This is the pressure shell of a 4 inch ball valve for solvents and mildly acid water. Sizes are in mm from the ball's centre, x along the pipe, z up.

- Pipe flanges: ASME B16.5 class 150, NPS 4, raised faces at x = -127 and 102; room behind for 5/8 inch heavy nuts.
- Ball 120 diameter, port 76, entering from +x.
- Far seat: 109.8 diameter, heel at x = -50.
- End plug: 120.8 diameter from x = 42, shoulder at 87, then M130 x 2 to 102.
- Stem 22, entering from inside; collar 34 with a 1.5 washer, bearing at z = 69.5.
- Lower stem bush: 26 diameter, 7.8 high, just below z = 80.
- Packing: 32 diameter, from z = 80.
- Top face z = 104.5: four M8 on a 102 circle (square to the pipe), two M12 studs at y = ±48, hand-lever pin 10 at (-26, -48).
- 19 bar working, 29 bar test.
- 800 a year.

The shell must resist solvent and mild acid and carry two standard flanges, so I cast it in one piece in 316. At 800 a year a sand mould with one core suits it.

Far seat, ball and plug go in from the +x end, so the bore is laid out from there: thread, 121 mm pilot, 126 mm cavity, 110 mm seat pocket. The pilot passes the ball with 0.5 mm to spare on the radius. Seat pocket and pilot can be turned in one chucking, which keeps the two seats in line.

The wall is thinnest at the corner of the far seat's pocket, 11 mm. At 29 bar it sees 2.9 × 55 / 11 = 14.5 MPa, which is low for this steel. At the far end the bore flares from 76 to 102 mm to meet the pipe.

Behind the flanges the hubs stop at radii of 77 and 78.5 mm, inside the corners of the pipe nuts. The top pad stands on a drafted neck, and its face has 3 mm of casting stock or more milled off. Cut edges are broken by 0.4 mm.

The model, in FreeCAD:

```python
"""Body."""

import FreeCAD as App
import Part
from FreeCAD import Vector
from math import radians, sin, sqrt, tan

BREAK = 0.4  # chamfer on the cut edges that a hand meets
FLANGE_R, FLANGE_T, FACE_R, FACE_H = 114.5, 23.9, 78.6, 1.6
BOLT_CIRCLE, BOLT_HOLE, BOLT_N = 190.5, 19.05, 8
LEFT, RIGHT = -127, 102
LEFT_BACK, RIGHT_BACK = LEFT + FLANGE_T, RIGHT - FLANGE_T
HUB_END = LEFT_BACK + 3.5
BARREL_R, WAIST_R, HUB_R, RIGHT_HUB_R, HUB_BLEND, END_R = 77.5, 57, 77, 78.5, 2.5, 51  # both hubs clear the corners of 5/8 heavy nuts
PAD_X, PAD_Y, PAD_TOP, PAD_T, NECK_X, NECK_Y = 45.5, 58, 104.5, 21, 39, 51
BOSS_X, BOSS_R, BOSS_TOP, BOSS_BOTTOM = -84.5, 18, 75, 70
PIN_AT, PIN_D, PIN_DEEP = (-26, -48), 10, 10  # takes the stop pin of a hand lever
F10 = 102 / sqrt(2)
STUD_Y = 48
PORT_R = 38
CAVITY_R = 63
PILOT_R = 60.5
THREAD_R = 65
THREAD_X = 87
SEAT_R = 55
SEAT_BACK = 50
STEP_X = 42
STEM_HOLE = 22.5
COLLAR_TOP = 68
RECESS_R = 17.4
THRUST_T = 1.5
STEM_BUSH_R, STEM_BUSH_H = 13, 8  # seat of the stem's lower bush, under the packing
BOX_R = 16
BOX_Z = 80
BOX_LEAD = 1
X, Y, Z = Vector(1, 0, 0), Vector(0, 1, 0), Vector(0, 0, 1)


def section(points, axis):
    """Half section of a round piece from (radius, height) points; a third number rounds that corner."""
    out = Y if axis == X else X
    corners = [out * p[0] + axis * p[1] for p in points]
    edges = []
    here = corners[0]
    for i in range(1, len(points)):
        corner = corners[i]
        if len(points[i]) > 2:
            r = points[i][2]
            back = (corners[i - 1] - corner).normalize()
            ahead = (corners[(i + 1) % len(corners)] - corner).normalize()
            half = back.getAngle(ahead) / 2
            start, end = corner + back * (r / tan(half)), corner + ahead * (r / tan(half))
            middle = corner + (back + ahead).normalize() * (r / sin(half) - r)
            edges.append(Part.LineSegment(here, start).toShape())
            edges.append(Part.Arc(start, middle, end).toShape())
            here = end
        else:
            edges.append(Part.LineSegment(here, corner).toShape())
            here = corner
    edges.append(Part.LineSegment(here, corners[0]).toShape())
    return Part.Face(Part.Wire(edges))


def turned(points, axis=Z):
    return section(points, axis).revolve(Vector(0, 0, 0), axis, 360)


def drilled(d, depth, tap=0, tap_depth=0):
    """A blind hole down from z = 0, with the drill's point, and a reamed length or a thread at its major diameter."""
    mouth = [(tap / 2, 0), (tap / 2, -tap_depth), (d / 2, -tap_depth)] if tap else [(d / 2, 0)]
    return turned([(0, 0), *mouth, (d / 2, -depth), (0, -depth - d / 2 * tan(radians(20)))])


def seams(part, *old):
    """The seams at which the given solids meet in part."""
    found = []
    for e in part.Edges:
        point = Part.Vertex(e.valueAt(e.getParameterByLength(0.4 * e.Length)))
        if all(point.distToShape(s.Shells[0])[0] < 1e-3 for s in old):
            found.append(e)
    return found


def outermost(part, way):
    """The flat face that lies furthest that way."""
    flat = [f for f in part.Faces if isinstance(f.Surface, Part.Plane) and f.normalAt(0, 0).cross(way).Length < 1e-5]
    return max(flat, key=lambda f: f.CenterOfMass.dot(way))


PAD_TAP = (6.8, 15, 8, 12.5)
STUD_TAP = (10.2, 18, 12, 15)
BODY_OUTSIDE = [(FACE_R - BREAK, LEFT), (FACE_R, LEFT + BREAK), (FACE_R, LEFT + FACE_H), (FLANGE_R - 1, LEFT + FACE_H), (FLANGE_R, LEFT + FACE_H + 1), (FLANGE_R, LEFT_BACK - BREAK),
                (FLANGE_R - BREAK, LEFT_BACK), (HUB_R, LEFT_BACK), (HUB_R, HUB_END), (WAIST_R, LEFT_BACK + 7, 15), (WAIST_R, -62, 8), (BARREL_R, -48, 18),
                (BARREL_R, RIGHT_BACK - 14), (RIGHT_HUB_R, RIGHT_BACK - 10), (RIGHT_HUB_R, RIGHT_BACK, HUB_BLEND), (FLANGE_R - BREAK, RIGHT_BACK), (FLANGE_R, RIGHT_BACK + BREAK),
                (FLANGE_R, RIGHT - FACE_H - 1), (FLANGE_R - 1, RIGHT - FACE_H), (FACE_R, RIGHT - FACE_H), (FACE_R, RIGHT - BREAK), (FACE_R - BREAK, RIGHT)]
HUB_EDGE = [(HUB_R + BREAK, HUB_END - 2 * BREAK), (HUB_R - 1.5 * BREAK, HUB_END + BREAK / 2)]
BODY_FLARE = [(END_R + 1, LEFT), (END_R, LEFT + 1), (PORT_R, -SEAT_BACK - 14)]
BODY_POCKET = [(PORT_R, -SEAT_BACK - BREAK), (PORT_R + BREAK, -SEAT_BACK), (SEAT_R, -SEAT_BACK), (SEAT_R, -STEP_X - BREAK), (SEAT_R + BREAK, -STEP_X)]
BODY_PILOT = [(PILOT_R, STEP_X - 5), (PILOT_R, THREAD_X - 2.5), (PILOT_R + 0.8, THREAD_X)]
BODY_INSIDE = [*BODY_FLARE, *BODY_POCKET, (CAVITY_R, -STEP_X, 6), (CAVITY_R, STEP_X - 10, 6), *BODY_PILOT, (THREAD_R, THREAD_X), (THREAD_R, RIGHT - BREAK), (THREAD_R + BREAK, RIGHT)]


def waist_boss(height):
    x1, x2, r = BOSS_X, BOSS_X + 50, BOSS_R
    slot = Part.Wire([
        Part.LineSegment(Vector(x1, -r, 40), Vector(x2, -r, 40)).toShape(),
        Part.Arc(Vector(x2, -r, 40), Vector(x2 + r, 0, 40), Vector(x2, r, 40)).toShape(),
        Part.LineSegment(Vector(x2, r, 40), Vector(x1, r, 40)).toShape(),
        Part.Arc(Vector(x1, r, 40), Vector(x1 - r, 0, 40), Vector(x1, -r, 40)).toShape(),
    ])
    boss = Part.Face(slot).extrude(Vector(0, 0, height - 40))
    # the top falls away to both sides of the parting
    x, y, ridge = x1 - r - 5, r + 5, height - 0.1
    eaves = ridge - y * tan(radians(1.5))
    roof = Part.makePolygon([Vector(x, -y, 30), Vector(x, y, 30), Vector(x, y, eaves), Vector(x, 0, ridge), Vector(x, -y, eaves), Vector(x, -y, 30)])
    return boss.common(Part.Face(roof).extrude(Vector(x2 - x1 + 2 * r + 10, 0, 0)))


def upright(x, y, bottom, top):
    """A rectangle across the Y axis, from -x to x."""
    return Part.makePolygon([Vector(-x, y, bottom), Vector(x, y, bottom), Vector(x, y, top), Vector(-x, y, top), Vector(-x, y, bottom)])


def drafted_block(x, y, bottom, top, draft, corner_r):
    """A block from -x to x and -y to y, drafted from the parting at y = 0, with round upright corners."""
    d = y * tan(radians(draft))
    front, back = [Part.makeLoft([upright(x, 0, bottom, top), upright(x - d, end, bottom + d, top - d)], True, True) for end in (-y, y)]
    block = front.fuse(back).removeSplitter()
    corners = [e for e in block.Edges if abs(e.CenterOfMass.y) > 1 and e.BoundBox.XLength < 0.01 and e.BoundBox.YLength < 0.01]
    return block.makeFillet(corner_r, corners)


def body_blank():
    """The casting's outside, with stock on the pad. Pad, neck and bosses are drafted from the parting at y = 0."""
    barrel = turned([(0, LEFT), *BODY_OUTSIDE, (0, RIGHT)], X)
    neck = drafted_block(NECK_X, NECK_Y, 40, PAD_TOP - 10, 1.5, 12)
    pad = drafted_block(PAD_X + 1, PAD_Y, PAD_TOP - PAD_T - 1, PAD_TOP + 4.5, 1.2, 6)
    bosses = {BOSS_TOP: waist_boss(BOSS_TOP), BOSS_BOTTOM: waist_boss(BOSS_BOTTOM).rotated(Vector(0, 0, 0), X, 180)}
    blank = barrel
    for height, boss in bosses.items():
        blank = blank.fuse(boss).removeSplitter()
        blank = blank.makeFillet(3, [e for e in seams(blank, barrel, boss) if abs(e.CenterOfMass.z) < height - 2])
    blank = blank.fuse(neck).removeSplitter()
    blank = blank.makeFillet(4, seams(blank, barrel, neck))
    blank = blank.fuse(pad).removeSplitter()
    return blank.makeFillet(3, seams(blank, neck, pad))


r, deep = BOLT_HOLE / 2, FLANGE_T - FACE_H
bolt_hole = turned([(0, 0), (r + BREAK, 0), (r, BREAK), (r, deep - BREAK), (r + BREAK, deep), (0, deep)], X)

body = body_blank()
body = body.cut(Part.makeBox(2 * PAD_X + 10, 2 * PAD_Y + 10, 10, Vector(-PAD_X - 5, -PAD_Y - 5, PAD_TOP)))
body = body.makeChamfer(BREAK, outermost(body, Z).Edges)
body = body.cut(turned([*HUB_EDGE, (HUB_R + BREAK, HUB_END + BREAK)], X))
body = body.cut(turned([(0, LEFT), *BODY_INSIDE, (0, RIGHT)], X))
for x in (LEFT + FACE_H, RIGHT_BACK):
    hole = bolt_hole.translated(Vector(x, BOLT_CIRCLE / 2, 0))
    for i in range(BOLT_N):
        body = body.cut(hole.rotated(Vector(0, 0, 0), X, (i + 0.5) * 360 / BOLT_N))
body = body.cut(turned([(0, 50), (RECESS_R, 50), (RECESS_R, COLLAR_TOP + THRUST_T), (STEM_HOLE / 2, COLLAR_TOP + THRUST_T), (STEM_HOLE / 2, BOX_Z - STEM_BUSH_H),
                        (STEM_BUSH_R, BOX_Z - STEM_BUSH_H), (STEM_BUSH_R, BOX_Z - 0.5), (STEM_BUSH_R + 0.5, BOX_Z),
                        (BOX_R, BOX_Z), (BOX_R, PAD_TOP - BOX_LEAD), (BOX_R + BOX_LEAD, PAD_TOP), (0, PAD_TOP)]))
holes = drilled(*PAD_TAP), drilled(*STUD_TAP), drilled(PIN_D, PIN_DEEP)
for x in (-F10 / 2, F10 / 2):
    for y in (-F10 / 2, F10 / 2):
        body = body.cut(holes[0].translated(Vector(x, y, PAD_TOP)))
for y in (-STUD_Y, STUD_Y):
    body = body.cut(holes[1].translated(Vector(0, y, PAD_TOP)))
body = body.cut(holes[2].translated(Vector(*PIN_AT, PAD_TOP)))

result = body
Part.show(result)
```
